Output hub of a robot's knee and hip joints: it carries the last planet gears and drives the next link.

Heights count from the joint's front face, outward positive; angles from the cable's exit.

- Bearing: bore 50, from -1.5 to -9.5. An M50 x 0.75 nut, 5 wide, clamps it from behind.
- Three planet pins, 6 mm, on a radius of 16.9 at 60°, 180° and 300°. They enter from the back at -14.5 and go 9 deep; the planets' middle is 4.2 behind that face.
- The link seats at +9 in a 54.1 mm pilot, with six M4 screws on radius 20, from 30° in steps of 60°. Two 5 x 12 dowels at 120° and 240° stand out 4 mm.
- A 9 mm cable tube is bonded in the middle. A 5 mm cable leaves sideways under the link.
- Peak torque 120 N m, at the knee; tilting moment 88 N m, at the hip roll joint, through which the hip pitch joint's peak torque passes.
- 16,000 a year.

The planet pins decide the material. Each carries 120 / 0.0169 / 3 = 2.4 kN, and because the planets overhang, the pressure at the hole's mouth is about 2,370 / (6 x 9) x (4 + 6 x 4.2 / 9) = 300 MPa. That exceeds the yield of 6061-T6, about 275 MPa, but not that of 7075-T6, about 500 MPa.

The hub is turned from bar in one piece: a 54 mm flange, the 50 mm bearing seat, a relief groove and the thread. The holes and the slot are then milled.

The two dowels stand 34.6 mm apart and take the torque, 120 / 0.0346 = 3.5 kN each, or 176 MPa in shear; the M4 screws clamp. The tilting moment pulls on one screw with at most 2 x 88 / (6 x 0.02) = 1.5 kN, well under the preload of an M4 of class 10.9, about 6 kN. The screw holes sit 30° from the pin holes, which leaves about 5 mm of metal between them.

A slot 6 mm wide and 7 mm deep runs from the centre out at 0°, between two screws, so the cable leaves without lifting the link.

The model, in CadQuery:

```python
"""Large flange hub."""

import math
import cadquery as cq

DOWEL_FIT = 0.02  # a dowel's hole is reamed under size where it is pressed in
LIP = 1.5
RELIEF = (1.2, 0.7)
LEAD_IN = 0.4
HUB_DOWELS = (120, 240)

cross = (50, 66, 8)  # crossed roller bearing: bore, outside, width
hub_d = 54
hub_high = 9
bolt, pitch = 4, 0.7  # thread of the hub's fixing screws
bolt_r = 20
dowel = (5, 12)  # in a flange hub: diameter, length
pin, pin_r = 6, 16.9
pin_depth = 1.5 * pin  # of a planet's pin in the hub
nut = (57, 5)  # ring nut of the output bearing: outside, width
tube = 9
cable = 5

cross_back = -LIP - cross[2]
hub_back = cross_back - nut[1]


def polar(r, degrees):
    return r * math.cos(math.radians(degrees)), r * math.sin(math.radians(degrees))


def circle_of(r, count, first=0):
    return [polar(r, first + 360 * k / count) for k in range(count)]


def spun(outline):
    """The outline (r, z), turned about the z axis."""
    return cq.Workplane("XZ").polyline(outline).close().revolve(360, (0, 0), (0, 1))


def drill(places, outline):
    """The outline (r, z) of a drilled hole, turned and set at each place."""
    hole = spun(outline).val()
    return cq.Workplane("XY").pushPoints(places).eachpoint(lambda loc: hole.moved(loc))


c, seat, bore = LEAD_IN, cross[0] / 2, tube / 2 + 0.025
front, back = cross_back + RELIEF[0] / 2, cross_back - RELIEF[0] / 2
groove = [(seat, front), (seat - RELIEF[1], front), (seat - RELIEF[1], back), (seat, back)]
hub = spun([
    (bore + 1, hub_high), (hub_d / 2 - c, hub_high), (hub_d / 2, hub_high - c),
    (hub_d / 2, -LIP), (seat, -LIP), *groove, (seat, hub_back + c), (seat - c, hub_back),
    (bore + c, hub_back), (bore, hub_back + c), (bore, hub_high - 1),
])

# the harness leaves sideways
slot_long = 40
hub = hub.cut(
    cq.Workplane("XY", origin=(slot_long / 2, 0, hub_high))
    .slot2D(slot_long + cable + 1, cable + 1)
    .extrude(-(cable + 2))
)

# planet pins
r, end = pin / 2, hub_back + pin_depth + 1
hub = hub.cut(drill(
    circle_of(pin_r, 3, 60),
    [(0, hub_back - 0.3), (r, hub_back - 0.3), (r, end), (0, end + 0.6 * r)],
))

# tapped holes of the bolt circle
r, thread = (bolt - pitch) / 2, hub_high - (bolt + 5.5)
end = thread - 2 * pitch
hub = hub.cut(drill(
    circle_of(bolt_r, 6, 30),
    [(0, hub_high + 0.3), (bolt / 2, hub_high + 0.3), (bolt / 2, thread),
     (r, thread), (r, end), (0, end - 0.6 * r)],
))

# dowels, pressed in
hub = hub.cut(
    cq.Workplane("XY", origin=(0, 0, hub_high))
    .pushPoints([polar(bolt_r, a) for a in HUB_DOWELS])
    .circle((dowel[0] - DOWEL_FIT) / 2)
    .extrude(-(dowel[1] - bolt + 0.7))
)

result = hub
```
